The last belt stage of a robot's tool rotation ends on a ball spline nut. This part takes the belt's pull and turns the nut.

- Belt: S5M, 15 mm wide, 575 mm long, from a 16-tooth pinion 197.7 mm away.
- Nut: flat face with a 38 mm spigot, 4 mm high, and six M4 threads on a 48 mm circle. A 25 mm shaft passes through.
- A 1 mm flange disc lies on each side and is held by the same six screws. The lower disc takes up the first millimetre of the spigot.
- Everything turns inside a 100 mm bore.
- Torque: 5.8 N m steady, 17.4 N m peak, in both directions, at up to 450 rpm.
- The belt needs a little side play between the discs.
- Quantity: 600 a year.

Belt length and shaft distance settle the teeth: with 16 on the pinion, a 575 mm belt is taut at 197.7 mm on 54 teeth. That gives 3.375:1 and 85 mm over the teeth, which leaves room for flange discs in the 100 mm bore.

Aluminium pulley stock already has the belt's groove form along its length. I bore it, part it off and drill it, so no teeth are cut for 600 pieces a year.

The width is 17 mm, which leaves the belt 1 mm on each side. A plain 38 mm bore fits the nut's spigot and centres the pulley. Six 4.5 mm holes pass the screws through discs and pulley into the nut. At 17.4 N m each screw's share is 17.4 / (6 × 0.024) = 121 N, which friction under the clamped faces carries, so there is no key.

The part in CadQuery (millimetres):

```python
"""J4 nut pulley."""

import math
import cadquery as cq

CLEAR = {3: 3.4, 4: 4.5, 5: 5.5, 6: 6.6, 8: 9, 10: 11}

# S5M groove, to JIS B 1857-2. Each flank is an arc about the opposite end of the width, which lies on the pitch circle.
CORD_HEIGHT = 0.48  # of the pitch circle over the teeth
WIDTH = 3.25
FLANK = 3.31
DEPTH = 1.77
TIP = 0.55  # radii of the corners
ROOT = 0.5

TEETH = 54
PITCH = 5
D = round(TEETH * PITCH / math.pi - 2 * CORD_HEIGHT, 2)  # over the teeth: the belt's cords lie outside it, on the pitch circle
LOWER_BELT_W = 15
BELT_PLAY = 1
LOWER_W = LOWER_BELT_W + 2 * BELT_PLAY
NUT_SPIGOT = 38
NUT_FACE_CIRCLE = 48
EDGE = 0.3  # lead-in chamfer on the bore


def corner_centre(centre, from_axis, from_centre):
    """The point at these distances from the pulley's axis and from a flank's centre, on the flank's side."""
    d = centre.Length
    a = math.atan2(centre.y, centre.x) + math.acos((from_axis**2 + d**2 - from_centre**2) / (2 * from_axis * d))
    return cq.Vector(from_axis * math.cos(a), from_axis * math.sin(a))


def arc_middle(centre, radius, a, b):
    return centre + ((a + b) * 0.5 - centre).normalized() * radius


def gap_points():
    """Ends and middles, by turns, of the arcs of one gap about +x, from -y to +y."""
    r = D / 2
    bottom = r - DEPTH
    flank = cq.Vector(r + CORD_HEIGHT, -WIDTH / 2)
    root = corner_centre(flank, bottom + ROOT, FLANK - ROOT)
    tip = corner_centre(flank, r - TIP, FLANK + TIP)

    root_start = root.normalized() * bottom
    root_end = flank + (root - flank).normalized() * FLANK
    tip_start = flank + (tip - flank).normalized() * FLANK
    tip_end = tip.normalized() * r

    half = [
        root_start,
        arc_middle(root, ROOT, root_start, root_end),
        root_end,
        arc_middle(flank, FLANK, root_end, tip_start),
        tip_start,
        arc_middle(tip, TIP, tip_start, tip_end),
        tip_end,
    ]
    upper = [(p.x, p.y) for p in half]
    lower = [(x, -y) for x, y in reversed(upper)]
    return lower + [(bottom, 0)] + upper


def tooth_outline():
    step = 2 * math.pi / TEETH
    land_middle = (D / 2 * math.cos(step / 2), D / 2 * math.sin(step / 2))
    tooth = gap_points() + [land_middle]
    points = []
    for k in range(TEETH):
        c, s = math.cos((k + 0.5) * step), math.sin((k + 0.5) * step)
        points += [(x * c - y * s, x * s + y * c) for x, y in tooth]

    outline = cq.Workplane("XY").moveTo(*points[0])
    for middle, end in zip(points[1::2], points[2::2] + points[:1]):
        outline = outline.threePointArc(middle, end)
    return outline.close()


result = (
    tooth_outline()
    .extrude(LOWER_W)
    .faces(">Z")
    .workplane(origin=(0, 0, LOWER_W))
    .hole(NUT_SPIGOT)
    .edges("%CIRCLE")
    .filter(lambda e: abs(e.radius() - NUT_SPIGOT / 2) < 0.001)
    .chamfer(EDGE)
    .faces(">Z")
    .workplane(origin=(0, 0, LOWER_W))
    .polarArray(NUT_FACE_CIRCLE / 2, 0, 360, 6)
    .hole(CLEAR[4])
)
```
